Please design the support that holds a steering servo over its gears, in a driverless floor scrubber. 200 a year, indoors, damp.

Take the pinion's axis and the top of the 6 mm bridge plate as datums. The servo's face sits 32 mm above the plate, looking down; it has a 40 mm spigot and four M5 threads on a 52 mm circle, at 45 degrees. The plate offers M6 threads at ±72 mm across and ±17 mm fore and aft, and room for two 5 mm dowels at ±72 mm on the centreline.

A gear cover, 26 mm high, passes beneath: 96 mm wide, and round at 82 mm radius about the steering axis, which lies 95 mm ahead. The cover's top is open under the servo, 92 mm wide, from 29 mm ahead of the pinion's axis to 25 mm behind it. The plate ends 35 mm behind the pinion.

The steering peaks at 60 N m on a gear of 75 mm pitch radius, with 20 degree teeth. Backlash is set at assembly and must then stay put.

The tooth force is 60 / 0.075 = 800 N, or about 850 N with its separating part. A hat-shaped bridge stands astride the gear cover and ties the servo down on both sides. It is cut by laser and bent from 3 mm S235, then zinc plated.

Its roof is 32 mm high outside and 29 mm inside, which leaves 3 mm over the cover. The legs stand 104 mm apart inside, 4 mm clear on each side. I keep it 60 mm deep: the legs' inner front edges then lie 83 mm from the steering axis, just outside the round cover.

The feet have 6.6 mm holes for M6, so the bracket can be shifted until the backlash is right. Then the dowel holes, which the laser leaves out, are drilled and reamed through bracket and bridge together. The tooth force acts 20 mm ahead of the two 5 mm dowels, so it also twists the bracket with 800 x 0.02 = 16 N m, or 111 N on each dowel at 144 mm apart. With its share of 400 N across and 146 N fore and aft, the worse dowel carries √(400² + 257²) = 475 N. That is 475 / 19.6 = 24 MPa of shear, even if the screws' friction is ignored. A 40.1 mm hole centres the servo.

The model, in CadQuery:

```python
"""Servo bracket."""

import math
import cadquery as cq


def sind(angle):
    return math.sin(math.radians(angle))


def cosd(angle):
    return math.cos(math.radians(angle))


def ring(radius, count, start=0):
    """Points evenly spaced on a circle."""
    return [(radius * cosd(start + 360 * k / count), radius * sind(start + 360 * k / count)) for k in range(count)]


SIDES = (-1, 1)
CLEAR = {3: 3.4, 4: 4.5, 5: 5.5, 6: 6.6, 8: 9}
BRIDGE_Z = 215
BRIDGE_T = 6
DOWEL_D = 5
DOWEL_PLAY = 0.02
SERVO_FOOT_X = 72
SERVO_Z, SERVO_SCREWS, SERVO_FEET = 253, ring(26, 4, 45), [(s * SERVO_FOOT_X, t * 17) for s in SIDES for t in SIDES]


def hat(half, height, foot, thickness, width):
    """A hat-shaped bent sheet that stands on z = 0; half is to the outside of its legs."""
    inner = half - thickness

    def bends(*corners):
        return lambda e: any(
            math.hypot(abs(e.Center().x) - x, e.Center().z - z) < 0.01 for x, z in corners
        )

    return (
        cq.Workplane("XZ")
        .polyline([
            (-foot, 0), (-inner, 0), (-inner, height - thickness),
            (inner, height - thickness), (inner, 0), (foot, 0),
            (foot, thickness), (half, thickness), (half, height),
            (-half, height), (-half, thickness), (-foot, thickness),
        ])
        .close()
        .extrude(width / 2, both=True)
        # inside of the bends, then outside
        .edges("|Y").filter(bends((half, thickness), (inner, height - thickness))).fillet(thickness)
        .edges("|Y").filter(bends((inner, 0), (half, height))).fillet(2 * thickness)
    )


def pair(half):
    return [(-half, 0), (half, 0)]


HEIGHT = SERVO_Z - BRIDGE_Z - BRIDGE_T

bracket = (
    hat(55, HEIGHT, 84, 3, 60)
    .copyWorkplane(cq.Workplane("XY", origin=(0, 0, HEIGHT)))
    .pushPoints([(0, 0)]).hole(40.1)
    .pushPoints(SERVO_SCREWS).hole(CLEAR[5])
    .pushPoints(SERVO_FEET).hole(CLEAR[6])
    .pushPoints(pair(SERVO_FOOT_X)).hole(DOWEL_D + DOWEL_PLAY)
)

result = bracket
```
